- A front wheel for a toddler's wooden pull toy, fixed to an axle that turns in the body.
- Axle: 5.95 mm dowel, its centre 13.5 mm above the floor; it can be cut to suit the wheel.
- Position: inner face 14.5 mm from the toy's centre plane, 1 mm clear of a flat flank, which it touches when the axle drifts sideways.
- Room: the box ends 40 mm from the centre plane.
- For stability the tread must reach at least 21 mm from that plane.
- Loads: 70 N outward at the rim, and a twist of 0.34 N m. It must not come off, since a loose wheel of this size can choke a child.
- Indoor floors, damp wiping, mouthing. 4,000 a year.

The axle height fixes the diameter at 27 mm. The width is mine to choose. Stability needs only about 7 mm, but the bore is also the glue joint, so I make the wheel 13.5 mm wide. That gives π × 6 × 13.5 = 254 mm² of bore. At 3 MPa it would hold some 760 N if fully wetted, which leaves plenty for grooves or a poor spread of glue.

Rosewood gives a dark wheel without paint. It is turned, drilled and parted from a round billet, with tread and bore cut in one chucking so that they run true. The back is faced afterwards.

Both rims are rounded to 0.8 mm, which takes the sharp corner off for hands and mouths and still leaves 11.9 mm of flat tread. The faces stay plain, so the inner one can rub flat on the flank.

CAD program (FreeCAD, mm):

```python
"""Front wheel."""

import FreeCAD as App
import Part
from FreeCAD import Vector

FRONT_D, FRONT_W, FRONT_EDGE_R = 27, 13.5, 0.8
FRONT_BORE = 6

wheel = Part.makeCylinder(FRONT_D / 2, FRONT_W)
rims = [e for e in wheel.Edges if isinstance(e.Curve, Part.Circle)]
wheel = wheel.makeFillet(FRONT_EDGE_R, rims)

bore = Part.makeCylinder(FRONT_BORE / 2, FRONT_W + 2, Vector(0, 0, -1))
result = wheel.cut(bore)

Part.show(result)
```
